A cam swings a decorative arm up and down through this piece; the arm falls back by its weight. Datum: middle of the hinge axis, x outward, y along the axis, z up, arm level. Sizes in mm.

- Hinge: 2 mm pin across a gap 9.8 wide, open outward. On the +y side a round boss, 4.2 across and 1.2 high, surrounds the pin.
- Cam: vertical axis at x -47, rim from z -16 to -12, radius 30.1 to 35.9, both edges chamfered 0.8. It must swing the arm from about -12.5° to +10.5°.
- Stop: a level face at z 11.5, from x -7.1 inward, must halt the arm at -14°.
- Arm: root face at x 4.5, centred on z 3. Its socket is 5.3 square and 8.5 deep, with a tapering keel to y -4.75.
- Load: 10 N down at the arm's tip, x 48, z 15.5.
- 200 a year, indoors.

The tip load puts up to 10 × 45 / 10.6 = 42 N on the cam, at the top of the swing, so tail and peg both bend. I print the lever in PETG on its side, with the layers running along both.

The head is 9.2 mm wide, 0.3 mm clear a side. The tail is 7 by 5 mm and sees about 11 N/mm² where it leaves the head, at the bottom of the swing. The peg, 5 mm square and 8 mm long, sees 22 N/mm² at its root. Its keel keys the arm, and lets it print without support.

A round-nosed shoe, 4 mm wide, runs down the tail's inner side and stays on the rim through the whole swing. The heel is cut at 14° so that it lies flat on the stop.

A groove in the +y cheek slides over the boss and ends round the bore, which brings the 2.2 mm drilled hole in line for the pin.

The model, in CadQuery:

```python
"""Lever."""

import cadquery as cq

LEAD_IN = 0.4
BASE_H, LOWER_H, UPPER_H, SHOULDER_H, CROWN_H, CAP_H = 7, 54, 33, 21, 39, 12
LOWER_Z = BASE_H
UPPER_Z = LOWER_Z + LOWER_H
SHOULDER_Z = UPPER_Z + UPPER_H
CROWN_Z = SHOULDER_Z + SHOULDER_H
CAP_Z = CROWN_Z + CROWN_H
HEAD_Z = CAP_Z + CAP_H
RING_H = 5
HINGE_Z = CAP_Z - RING_H / 2
PIN_BORE = 2.2
KNUCKLE_D = 4.2
KNUCKLE_L = 1.2
CAP_T = 3
LEVER_W, SIDE_PLAY = 9.2, 0.3
LEVER_NOSE = 4.5
LEVER_HEAD = [(LEVER_NOSE, -5), (LEVER_NOSE, 10), (-11.3, 10.9), (-8, -6.5), (-2, -6.5)]
TAIL_W, TAIL_T, TAIL_L, TAIL_BACK = 7, 5, 24, -8
SHOE_W, SHOE_BACK, SHOE_TOP, SHOE_BOTTOM = 4, -13.3, -8, -21.5
PEG, PEG_L, ROOT_Z = 5, 8, 3  # peg
ARM_STOP = -14


def peg_section():
    """Square, with a keel that keys it and lets it print without support."""
    half = PEG / 2
    return cq.Sketch().polygon(
        [
            (half, -half),
            (half, half),
            (-half, half),
            (-LEVER_W / 2, 0.5),
            (-LEVER_W / 2, -0.5),
            (-half, -half),
            (half, -half),
        ]
    )


# round-nosed shoe that rides on the cam
shoe_profile = (
    cq.Workplane("XZ")
    .polyline(
        [
            (TAIL_BACK + 1, -TAIL_L),
            (TAIL_BACK, -TAIL_L),
            (SHOE_BACK - 1, SHOE_BOTTOM),
            (SHOE_BACK - 1, SHOE_TOP),
            (TAIL_BACK + 1, 0),
        ]
    )
    .close()
    .extrude(LEVER_W, both=True)
)
shoe = (
    cq.Workplane("XY", origin=(SHOE_BACK, -LEVER_W / 2, -TAIL_L))
    .box(TAIL_L / 2, SHOE_W, TAIL_L, centered=False)
    .edges("|Z")
    .fillet(SHOE_W / 2 - 0.2)
    .intersect(shoe_profile)
)

# head, with its heel sloped to lie flat under the stop at -14 degrees
stop = (
    cq.Workplane("XZ")
    .transformed(rotate=(0, 0, -ARM_STOP))
    .center(0, HEAD_Z - CAP_T - HINGE_Z + CAP_T / 2)
    .rect(2 * TAIL_L, CAP_T)
    .extrude(LEVER_W, both=True)
)
head = cq.Workplane("XZ").polyline(LEVER_HEAD).close().extrude(LEVER_W / 2, both=True).cut(stop)

# tail, flush with one side
tail = (
    cq.Workplane("XY", origin=(TAIL_BACK, -LEVER_W / 2, -TAIL_L))
    .box(TAIL_T, TAIL_W, TAIL_L - 5, centered=False)
    .edges("|Z and >X")
    .chamfer(0.5)
)

peg = (
    cq.Workplane("YZ", origin=(LEVER_NOSE, 0, ROOT_Z))
    .placeSketch(peg_section())
    .extrude(PEG_L)
    .faces(">X")
    .edges("|Y or >Y")
    .chamfer(0.4)
)

lever = shoe.union(head).union(tail).union(peg)

# groove in one cheek that runs onto the boss at the hinge and ends round the bore
groove_w = KNUCKLE_D + 2 * SIDE_PLAY
lever = lever.cut(
    cq.Workplane("XZ", origin=(0, LEVER_W / 2, 0))
    .center(-TAIL_L / 2, 0)
    .slot2D(TAIL_L + groove_w, groove_w)
    .extrude(KNUCKLE_L)
)

# bore, with a lead-in at each end
for plane, y in (("XZ", -LEVER_W / 2), ("ZX", LEVER_W / 2 - KNUCKLE_L)):
    lever = lever.copyWorkplane(cq.Workplane(plane, origin=(0, y, 0))).cskHole(
        PIN_BORE, PIN_BORE + 2 * LEAD_IN, 90, depth=LEVER_W / 2
    )

# shallow dimple in the cheek
lever = lever.cut(
    cq.Workplane("XZ", origin=(0, LEVER_W / 2, 0)).center(0.5, 6).circle(2.7).extrude(0.4)
)

result = lever
```
